- Holds a motor and a propeller shaft at the right gear distance, at the end of a quadcopter's arm.
- Datum: shaft axis in the seam plane; x outward, z up.
- Motor: 20 x 15 mm, axis at x = -15.4, top face at z = 7. It has a 6.1 boss and M2 threads 6 mm either side of its axis along x. Its case may reach 100 °C.
- Shaft: two ball bearings, 4 x 8 x 3, undersides at z = -11 and 6. A clip below the lower one passes 2.5 N of lift upward.
- Gears above: a 27 mm wheel from z = 11.5, and a 5.4 pinion on the motor from z = 11.
- Arm: 4.5 bosses at (-11, ±13.3), tops at z = 0, take tapping screws. At (2.6, ±16.6) the pod cover's screws pass through, and its bosses press at z = 1.5.
- 400,000 a year.

If motor and bearings sat in different pieces, their errors would add up in a gear pair with teeth under a millimetre high. One moulding holds both.

The motor's 100 °C rules out ABS. Nylon with 30 % glass stays stiff there, and it moulds without slides.

The motor hangs under a 1.5 plate, in a pocket that follows its flats. A tube beside it takes the bearings, 17 mm apart between centres, in 7.94 seats for a light press. The lower bearing pushes up against a step in the bore, which carries the lift. Three ribs join the tube to a round skirt.

Above the plate a low rim surrounds the space under the wheel, and it is cut open for the pinion. Of the four ears, the two at the arm's bosses have collars that drop over them and locate the drive.

The part in build123d (millimetres):

```python
"""Drive carrier."""

import math
from build123d import *

WALL = 1.2
CORNER, ROOT = WALL / 2, WALL / 3  # inside radii: between walls, and at the roots of ribs and bosses
CLEAR = 2.2
BOSS = 4.5
COLLAR_BORE, COLLAR_D, COLLAR_HIGH = BOSS + 0.3, BOSS + 2.3, 1.2  # it locates a piece on a boss
CAP_SCREWS = [(2.6, 16.6), (2.6, -16.6)]
MODULE = 0.4
PINION_TEETH = 11
GEAR_TEETH = 66
CENTRES = MODULE * (PINION_TEETH + GEAR_TEETH) / 2
MOTOR_D = 20
MOTOR_FLATS = 15
MOTOR_Z = 7
MOTOR_SCREW = 6
MOTOR_BOSS = 6.1
PLATE, TRAY_R, TRAY_RIM = 1.5, 14.2, 11
CARRIER_SCREWS = [(-11, 13.3), (-11, -13.3)]
BEARING_D = 8
BEARING_W = 3
BEARING_Z = (-11, 6)
UP = (Align.CENTER, Align.CENTER, Align.MIN)


def tan(degrees):
    return math.tan(math.radians(degrees))


def polar(r, degrees):
    return r * math.cos(math.radians(degrees)), r * math.sin(math.radians(degrees))


def block(x0, x1, y0, y1, z0, z1):
    return Solid.make_box(abs(x1 - x0), abs(y1 - y0), abs(z1 - z0), Plane((min(x0, x1), min(y0, y1), min(z0, z1))))


def pin(at, z0, z1, d):
    return Solid.make_cylinder(d / 2, abs(z1 - z0), Plane((*at, min(z0, z1))))


def post(at, root, tip, d, draft=0.6):
    """A boss or core pin along z, d across at its tip and wider toward its root."""
    return Solid.make_cone(d / 2 + abs(tip - root) * tan(draft), d / 2, abs(tip - root), Plane((*at, root), z_dir=(0, 0, tip - root)))


def rib(a, b, root, tip, thick=0.9, draft=0.6):
    """A drafted wall from a to b."""
    run = Vector(*b) - Vector(*a)
    side, foot = Vector(-run.Y, run.X).normalized(), thick / 2 + abs(tip - root) * tan(draft)
    corners = [Vector(*a, z) + side * w for w, z in ((-foot, root), (foot, root), (thick / 2, tip), (-thick / 2, tip))]
    return Solid.extrude(Face(Wire.make_polygon(corners)), run)


def sharp_edges(shape, inside=True, least=30):
    """The edges at which two faces of a shape meet in an inside corner, or else an outside one, of more than least degrees."""
    first, found = {}, []
    for face in shape.faces():
        for edge in face.edges():
            other = first.setdefault(edge, face)
            if other is not face:
                a, b = face.normal_at(edge @ 0.5), other.normal_at(edge @ 0.5)
                if a.get_angle(b) > least and (a.cross(b).dot(edge % 0.5) < 0) == inside:
                    found.append(edge)
    return found


def locator(at, z):
    """A collar under a piece that drops over a boss, with a lead-in."""
    low = z - COLLAR_HIGH
    return pin(at, low, z, COLLAR_D) - pin(at, low, z, COLLAR_BORE) - post(at, low, low + 0.3, COLLAR_BORE, 45)


def motor_outline(grow, z):
    return (Face(Wire.make_circle(MOTOR_D / 2 + grow)) & Face.make_rect(2 * MOTOR_D, MOTOR_FLATS + 2 * grow)).faces()[0].moved(Pos(0, 0, z))


top, ears, bottom = MOTOR_Z + PLATE, CAP_SCREWS + CARRIER_SCREWS, BEARING_Z[0]
at_motor, bore = Pos(-CENTRES, 0), 2 * (TRAY_R - WALL) - 0.2
tube = post((0, 0), top, bottom, BEARING_D + 1.9, 0.7)
with BuildPart() as hollow:  # under the plate: the motor's pocket, and the cells between the ribs of the bearing tube
    add(post((0, 0), -1, MOTOR_Z, bore))
    extrude(at_motor * motor_outline(0.2, -1), MOTOR_Z + 1, dir=(0, 0, 1), taper=0.6)
    add([tube, *(rib(polar(4.8, a), polar(TRAY_R - 0.6, a), MOTOR_Z + 0.1, 0.5, 1) for a in (0, 81, -81))], mode=Mode.SUBTRACT)
    fillet([e for e in sharp_edges(hollow.part, False) if e.center().Z > 1], CORNER)
with BuildPart() as dish:  # over the plate, under the gear
    add(post((0, 0), TRAY_RIM + 1, top, bore))
    add(pin((0, 0), MOTOR_Z, BEARING_Z[1] + BEARING_W, BEARING_D + 2.3), mode=Mode.SUBTRACT)
    fillet(dish.edges().group_by(Axis.Z)[0].sort_by(Edge.length)[-1], CORNER)
with BuildPart() as carrier:
    add(post((0, 0), 0, TRAY_RIM, 2 * TRAY_R - 0.3, 0.8))
    extrude(at_motor * motor_outline(1.45, 0), top, dir=(0, 0, 1), taper=0.6)
    fillet(sharp_edges(carrier.part), CORNER)
    with BuildSketch():
        for x, y in ears:
            SlotCenterPoint((0.85 * x, 0.85 * y), (x, y), BOSS + 0.3)
        with Locations(*CARRIER_SCREWS):
            Circle(COLLAR_D / 2)
    extrude(amount=PLATE)
    fillet([e for e in sharp_edges(carrier.part) if abs(e.center().Z - PLATE) < 0.01], ROOT)
    add([tube, *(locator(at, 0) for at in CARRIER_SCREWS)])
    add([hollow.part, dish.part, block(-TRAY_R - 2, -TRAY_R + 3, -4.5, 4.5, top, TRAY_RIM)], mode=Mode.SUBTRACT)
    add([*(pin((0, 0), z, z + BEARING_W, BEARING_D - 0.06) for z in BEARING_Z), post((0, 0), bottom, BEARING_Z[1] + 1, 6.8, 0.7)], mode=Mode.SUBTRACT)
    with Locations((0, 0, bottom), Location((0, 0, BEARING_Z[1] + BEARING_W), (180, 0, 0))):
        Cone(BEARING_D / 2 + 0.27, BEARING_D / 2 - 0.03, 0.3, align=UP, mode=Mode.SUBTRACT)  # lead-in
    add([pin((-CENTRES, 0), MOTOR_Z, top, MOTOR_BOSS + 0.1), *(pin((-CENTRES + way * MOTOR_SCREW, 0), MOTOR_Z, top, CLEAR) for way in (-1, 1)),
         *(pin(at, 0, PLATE, CLEAR) for at in ears)], mode=Mode.SUBTRACT)

result = carrier.part
```
